- Takes a gear motor's torque to the ring gear inside a pool cleaner's wheel.
- Datum: the cleaner's middle plane; y runs outward along the shaft.
- Motor shaft: Ø8, ending at y 124.5. Its last 12 mm have two flats, 6 across, and its end is tapped M3 for a screw with a Ø9 washer.
- Fixed bush: bore Ø16.3 at y 153.1, tapering to Ø15.75 at y 127.
- Ring gear: 56 internal teeth, module 1.5, 20°, from y 154.5 to the wheel's web at 173.3. At the open end its tips stand 0.7 modules inside the pitch circle and its roots lie 1.45 modules outside it. The tooth spaces narrow toward the web with 0.6° of draft. Centre distance 31.5 mm.
- Shaft and bush may be slightly out of line.
- 0.55 N m rated, 0.9 N m peak, 200 rpm, both ways.
- Wet, with sand; no grease.
- 40,000 a year, two per cleaner.

The centre distance fixes 14 teeth: (56 − 14) × 1.5 / 2 = 31.5 mm. At 0.9 N m the tooth force is 0.9 / 0.0105 = 86 N. Over 17 mm of mesh, with a form factor of 0.25, that is about 14 MPa at the root, which acetal carries, and it runs wet without grease. So gear, journal and socket are one moulding.

Shaft and bush can't both locate it. I let the bush do so, with a Ø16 journal that tapers like its bore. The socket has 0.4 mm of play on the flats and passes torque only. The washer keeps the pinion on but stands 1 mm clear of its seat.

The screw sits deep inside, so a counterbore runs from the toothed end down to it. It is Ø11.2 at the mouth, wide enough for the washer, and leaves the journal a wall of 2.6 mm. The teeth are 1.2 modules tall above the pitch circle, so they stay in mesh when all play is taken up.

The model, in build123d:

```python
"""Drive pinion."""

from functools import cache
from math import acos, cos, degrees, radians, sin, tan
from build123d import *

DRAFT = 0.6
MODULE, PRESSURE_ANGLE, BACKLASH = 1.5, 20, 0.3
ADDENDUM = 1.2
DRIVE_TEETH = 14
GEAR_Y = 153.5
DRIVE_GEAR_W = 18
SHANK_D, SHANK_BORE, SOCKET_PLAY, PINION_FLOAT = 16, 10.4, 0.4, 1  # each drive pinion floats on its motor's shaft and follows its own bush
LEAD_IN = 0.8
GEARMOTOR_Y = 89.5
MOTOR_SHAFT_D = 8
MOTOR_SHAFT_L = 35
TANG_AF = 6
TANG_L = 12
ADD = Mode.ADD
CUT = Mode.SUBTRACT
MIDDLE = [(0, 0)]


def polar(r, angle, centre=(0, 0)):
    return centre[0] + r * cos(radians(angle)), centre[1] + r * sin(radians(angle))


def lean(depth, draft=DRAFT):
    """How far a drafted wall comes in over this depth."""
    return abs(depth) * tan(radians(draft))


def tang(d, af):
    """A circle with two flats, toward +x and -x."""

    def outline(grow):
        r, x = d / 2 + grow, af / 2 + grow
        y = (r * r - x * x) ** 0.5
        return Face(Wire([Edge.make_three_point_arc((x, y), (0, r), (-x, y)), Edge.make_line((-x, y), (-x, -y)), Edge.make_three_point_arc((-x, -y), (0, -r), (x, -y)), Edge.make_line((x, -y), (x, y))]))

    return outline


def gear(teeth, addendum=ADDENDUM, dedendum=1.1, backlash=BACKLASH / 2):
    """An involute gear with a tooth on +x."""
    pitch = MODULE * teeth / 2
    base = pitch * cos(radians(PRESSURE_ANGLE))
    involute = lambda r: degrees(tan(acos(min(base / r, 1))) - acos(min(base / r, 1)))

    def outline(grow):
        root, tip, edges = pitch - dedendum * MODULE + grow, pitch + addendum * MODULE + grow, []
        half = lambda r: 90 / teeth + degrees((1.1 * grow - backlash / 2) / pitch) + involute(pitch) - involute(r)
        for k in range(teeth):
            up, down, following = [[polar(r, (k + step) * 360 / teeth + way * half(r)) for r in (root, pitch, tip)] for step, way in ((0, -1), (0, 1), (1, -1))]
            edges += [Edge.make_three_point_arc(*up), Edge.make_line(up[2], down[2]), Edge.make_three_point_arc(*down[::-1]), Edge.make_line(down[0], following[0])]
        return Face(Wire(edges))

    return outline


def lofted(wires):
    """A ruled loft, whose flat faces are true planes."""
    faces = Solid.make_loft(wires, True).faces()
    flat = lambda face: face.geom_type == GeomType.BSPLINE and face.is_planar
    return Solid(Shell([Face(face.outer_wire()) if flat(face) else face for face in faces]))


def drafted(outline, z0, z1, draft=DRAFT):
    if not draft:
        return Solid.extrude(outline(0).moved(Pos(0, 0, z0)), (0, 0, z1 - z0))
    return lofted([outline(grow).outer_wire().moved(Pos(0, 0, z)) for z, grow in ((z0, 0), (z1, -lean(z1 - z0, draft)))])


def place(solid, spots=MIDDLE, mode=ADD, on=Plane.XY):
    add([solid.moved(on.location * (spot if isinstance(spot, Location) else Pos(*spot))) for spot in spots], mode=mode)


def pad(outline, z0, z1, spots=MIDDLE, draft=DRAFT, mode=ADD, on=Plane.XY):
    place(drafted(outline, z0, z1, draft), spots, mode, on)


def post(d, z0, z1, spots=MIDDLE, draft=DRAFT, mode=ADD, on=Plane.XY):
    foot, height = Plane((0, 0, z0), (1, 0, 0), (0, 0, z1 - z0)), abs(z1 - z0)
    place(Solid.make_cone(d / 2, d / 2 - lean(height, draft), height, foot) if draft else Solid.make_cylinder(d / 2, height, foot), spots, mode, on)


def hole(d, z0, z1, spots=MIDDLE, draft=0, on=Plane.XY):
    post(d, z0, z1, spots, draft, CUT, on)


def pinion_blank(teeth, width, shank):
    """The teeth and the journal of a pinion, whose z counts outward from the back of its teeth."""
    pad(gear(teeth), 0, width)
    post(SHANK_D, 0, -shank)


DRIVE_SHANK = GEAR_Y - GEARMOTOR_Y - MOTOR_SHAFT_L + TANG_L - PINION_FLOAT
DRIVE_SEAT = GEARMOTOR_Y + MOTOR_SHAFT_L - GEAR_Y - PINION_FLOAT  # the washer on the shaft's end keeps the pinion on, and doesn't clamp it


@cache
def make_drive_pinion():
    socket = tang(MOTOR_SHAFT_D + SOCKET_PLAY, TANG_AF + SOCKET_PLAY)
    with BuildPart() as pinion:
        pinion_blank(DRIVE_TEETH, DRIVE_GEAR_W, DRIVE_SHANK)
        hole(SHANK_BORE + 0.8, DRIVE_GEAR_W, DRIVE_SEAT, draft=DRAFT)
        pad(socket, DRIVE_SEAT, -DRIVE_SHANK - 1, draft=-DRAFT, mode=CUT)
        pad(lambda grow: socket(grow + LEAD_IN), -DRIVE_SHANK, LEAD_IN - DRIVE_SHANK, draft=45, mode=CUT)
    return pinion.part


result = make_drive_pinion()
```
